- Covers a sprung drive wheel in a floor robot and carries its swing arm.
- Datum: the floor under the axle, on the robot's centreline; x outward, y rearward, z up.
- Tyre: 65 × 18 mm, x 107 to 125, axle at z 32.5.
- Arm: x 87 to 143.5, drops 25 degrees about a 5 × 64 mm pin at y −64, z 29.5. Raised, its top over the axle must stop at z 52.8 against up to 17 N.
- Spring: hooks on at x 134, y 30, z 60 and pulls forward with 19 N. It is fitted last, from above.
- Drop switch: seat at z 57.3, screw at (116, −29.2).
- Chassis: floor at z 12; bosses to z 21 at (136, 41.5), (104, −76.5), (150.5, −8) for 2.9 mm screws.
- Ceiling: z 69, and 66.5 beyond 134 mm from the robot's centre, where the bumper's ears and lugs slide.
- Roller gearbox: inward of the wheel, out to x 102.3, from y −30 rearward.
- Leads leave inward above the pin, to the main board's sockets at z 61.2.
- 50,000 a year.

One ABS moulding with 2 mm walls holds pin, spring, stop and switch, so their positions depend on a single part.

Its plan is stepped. It is 61.5 mm wide at the pivot, where the arm is long, and 43 mm round the wheel. The pin is pressed into bores of 4.92 mm in both side walls.

The roof lies at 66 mm. Over the tyre it rises to 68.4, which leaves 1.4 mm above the rubber and still clears the ceiling.

A slot 8 mm wide in the roof lets the spring in from above. Its hook goes round a 4 mm bar held at both ends: 19 N in the middle of 8 mm gives about 6 MPa. A short rib under the roof stops the arm.

Two slides form the pivot bosses and the window for the leads.

CAD program (CadQuery, mm):

```python
"""Left wheel housing."""

from math import acos, cos, radians, sin, tan
import cadquery as cq

WALL = 2.0
DRAFT, RIB_DRAFT = 1.0, 0.6
COVE_R, RIB_COVE_R = 1.0, 0.5  # in the corners under the roof, and outside where ears and hump join the box
BOSS_D, CLEAR_D = 5.8, 3.3  # for 2.9 tapping screws
SMALL_BOSS_D = 4.6
SMALL_PILOT_D = 1.75
TOWER_D = 10.6
FLOOR_Z = 10
FLOOR_TOP = FLOOR_Z + WALL
BOARD_Z = 57
BOARD_T = 1.6
SOCKET_Z = BOARD_Z + BOARD_T + 2.6  # where the leads enter the side-entry sockets along the board's edges
SENSOR_EAR = 8
AXLE_WHEEL = (42, 0.8, -0.3)
CASE_FLOOR, CASE_TOP, GEAR_ROOM = 2.2, 13.8, 0.9
TYRE_D = 65
TYRE_W = 18
TRACK = 232
AXLE_Z = TYRE_D / 2
ARM_X = TRACK / 2 + TYRE_W / 2 + 1
ARM_PIVOT = (-64, -3)
ARM_LUG = (-56, 27.5)
PIVOT_D = 5
PIVOT_X = (83, 147)
HOUSING_X, HOUSING_BAY_X, HOUSING_Y, HOUSING_BAY_Y, HOUSING_TOP, HUMP_TOP = (103, 146), 84.5, (-72, 37), -31.5, 66, 68.4
HOUSING_SCREWS = [(136, 41.5), (104, -76.5), (150.5, -8)]
HOUSING_SEAT_Z = 21
SPRING_HOOK_Y, SPRING_BAR_D, SPRING_SLOT = 30, 4, (8, -61, 34)
DROP_SWITCH = (116, -37.2)
DROP_SWITCH_SEAT = 57.3


def slope(angle):
    return tan(radians(angle))


def tip_r(gear):
    return gear[1] * (gear[0] / 2 + 1 + gear[2])


CASE_RIM = GEAR_ROOM + WALL  # from the gears' tips to the outside of a case
DROP_SWITCH_SCREW = (DROP_SWITCH[0], DROP_SWITCH[1] + SENSOR_EAR)


def outline(points, radius=0):
    sketch = cq.Sketch().polygon(points + points[:1])
    return sketch.vertices().fillet(radius).reset() if radius else sketch


def rect(x0, x1, y0, y1, radius=0):
    return outline([(x0, y0), (x1, y0), (x1, y1), (x0, y1)], radius)


def ear(at, way, z0, z1):
    """A screw's ear, with a neck to the wall that stands that way."""
    r, neck_r, reach = TOWER_D / 2 - 0.6, 3, 6
    a = acos((r - neck_r) / reach)
    return (
        cq.Workplane(cq.Plane(origin=(*at, z0), xDir=way, normal=(0, 0, 1)))
        .moveTo(r * cos(a), r * sin(a))
        .threePointArc((-r, 0), (r * cos(a), -r * sin(a)))
        .lineTo(reach + neck_r * cos(a), -neck_r * sin(a))
        .threePointArc((reach + neck_r, 0), (reach + neck_r * cos(a), neck_r * sin(a)))
        .close()
        .extrude(z1 - z0, taper=RIB_DRAFT)
    )


def prism(sketch, z0, z1, draft=DRAFT):
    """The outline, true at z0, narrowing toward z1 by the draft."""
    return cq.Workplane("XY", origin=(0, 0, z0)).placeSketch(sketch).extrude(z1 - z0, taper=draft)


def pin(at, d, z0, z1, draft=RIB_DRAFT):
    """A round post from z0, of diameter d at its free end z1."""
    high = abs(z1 - z0)
    way = cq.Vector(0, 0, 1 if z1 > z0 else -1)
    return cq.Workplane(obj=cq.Solid.makeCone(d / 2 + high * slope(draft), d / 2, high, cq.Vector(*at, z0), way))


def cross_pin(at, d, x0, x1):
    """A round bar along x, at (y, z)."""
    return cq.Workplane("YZ", origin=(x0, *at)).circle(d / 2).extrude(x1 - x0)


PIVOT = (ARM_PIVOT[0], AXLE_Z + ARM_PIVOT[1])
SPRING_X = ARM_X + (CASE_FLOOR + CASE_TOP) / 2
SPRING_Z = AXLE_Z + ARM_LUG[1]


def housing_plan(inset):
    (x0, x1), (y0, y1) = HOUSING_X, HOUSING_Y
    return outline([(HOUSING_BAY_X + inset, y0 + inset), (x1 - inset, y0 + inset), (x1 - inset, y1 - inset), (x0 + inset, y1 - inset),
                    (x0 + inset, HOUSING_BAY_Y - inset), (HOUSING_BAY_X + inset, HOUSING_BAY_Y - inset)], 5 - inset)


(x0, x1), roof = HOUSING_X, HOUSING_TOP - WALL
slot_x = (SPRING_X - SPRING_SLOT[0] / 2, SPRING_X + SPRING_SLOT[0] / 2)

housing = prism(housing_plan(0), FLOOR_TOP, HOUSING_TOP, RIB_DRAFT)
housing = housing.union(prism(rect(x0 + 1.2, ARM_X + WALL, -19, 19, 2), roof, HUMP_TOP))  # over the tyre
for at, way in zip(HOUSING_SCREWS, [(0, -1, 0), (0, 1, 0), (-1, 0, 0)]):
    housing = housing.union(ear(at, way, FLOOR_TOP, HOUSING_SEAT_Z + WALL))

# the foot of the hump, and the necks of the ears on the walls
ear_z = (FLOOR_TOP - 0.2, HOUSING_SEAT_Z + WALL + 0.2)
(back_x, back_y), (front_x, front_y), (side_x, side_y) = HOUSING_SCREWS
corners = (
    cq.selectors.BoxSelector((x0 + 1, -19.2, HOUSING_TOP - 0.1), (ARM_X + WALL + 0.2, 19.2, HOUSING_TOP + 0.1), boundingbox=True)
    + cq.selectors.BoxSelector((back_x - 4, HOUSING_Y[1] - 0.2, ear_z[0]), (back_x + 4, HOUSING_Y[1] + 0.2, ear_z[1]), boundingbox=True)
    + cq.selectors.BoxSelector((front_x - 4, HOUSING_Y[0] - 0.2, ear_z[0]), (front_x + 4, HOUSING_Y[0] + 0.2, ear_z[1]), boundingbox=True)
    + cq.selectors.BoxSelector((x1 - 0.2, side_y - 4, ear_z[0]), (x1 + 0.2, side_y + 4, ear_z[1]), boundingbox=True)
)
housing = housing.edges(corners).fillet(RIB_COVE_R)

housing = housing.cut(prism(housing_plan(WALL), FLOOR_TOP, roof, RIB_DRAFT).faces(">Z").edges().fillet(COVE_R))
housing = housing.cut(
    prism(rect(x0 + 1.2 + WALL, ARM_X, -17, 17, 1), roof - COVE_R, HUMP_TOP - WALL, 0).faces(">Z").edges().fillet(0.8)
)
for at in HOUSING_SCREWS:
    housing = housing.cut(pin(at, BOSS_D + 0.4, FLOOR_TOP, HOUSING_SEAT_Z))
housing = housing.cut(
    cq.Workplane("XY", origin=(0, 0, HOUSING_SEAT_Z)).pushPoints(HOUSING_SCREWS).circle(CLEAR_D / 2).extrude(WALL)
)

# the spring is hooked in through a slot in the roof, round a bar that is closed at both ends
housing = housing.cut(prism(rect(*slot_x, *SPRING_SLOT[1:], 1), roof, HOUSING_TOP, 0))
for x in (slot_x[0] - WALL, slot_x[1]):
    housing = housing.union(prism(rect(x, x + WALL, SPRING_HOOK_Y - 4, HOUSING_Y[1] - 1.2), roof, SPRING_Z - 2.6, RIB_DRAFT))
housing = housing.union(cross_pin((SPRING_HOOK_Y, SPRING_Z), SPRING_BAR_D, slot_x[0] - 1, slot_x[1] + 1))

stop_x = ARM_X + CASE_TOP + 1
housing = housing.union(
    prism(rect(stop_x - 0.9, stop_x + 0.9, 1, 7), roof, AXLE_Z + tip_r(AXLE_WHEEL) + CASE_RIM, RIB_DRAFT)
)  # the arm's upper stop

# the drop switch's screw boss, its pilot hole cored a little way into the roof
housing = housing.union(pin(DROP_SWITCH_SCREW, SMALL_BOSS_D, roof + 0.7, DROP_SWITCH_SEAT))
housing = housing.cut(
    cq.Workplane("XY", origin=(*DROP_SWITCH_SCREW, DROP_SWITCH_SEAT))
    .circle(SMALL_PILOT_D / 2)
    .extrude(roof + 0.7 - DROP_SWITCH_SEAT)
)

housing = housing.union(cross_pin(PIVOT, PIVOT_D + 4, PIVOT_X[0], HOUSING_BAY_X + 1))
housing = housing.union(cross_pin(PIVOT, PIVOT_D + 4, x1 - 1, PIVOT_X[1]))
pivot_r = (PIVOT_D - 0.08) / 2
housing = housing.cut(cross_pin(PIVOT, 2 * pivot_r, *PIVOT_X))
housing = housing.cut(
    cq.Workplane(obj=cq.Solid.makeCone(pivot_r + 0.5, pivot_r, 0.5, cq.Vector(PIVOT_X[0], *PIVOT), cq.Vector(1, 0, 0)))
)  # lead-in

lead_window = (
    cq.Workplane("YZ", origin=(HOUSING_BAY_X, ARM_PIVOT[0] + 4, SOCKET_Z - 3))
    .rect(12, 9)
    .extrude(3)
    .edges("|X")
    .fillet(2)
)
housing = housing.cut(lead_window)

result = housing
```
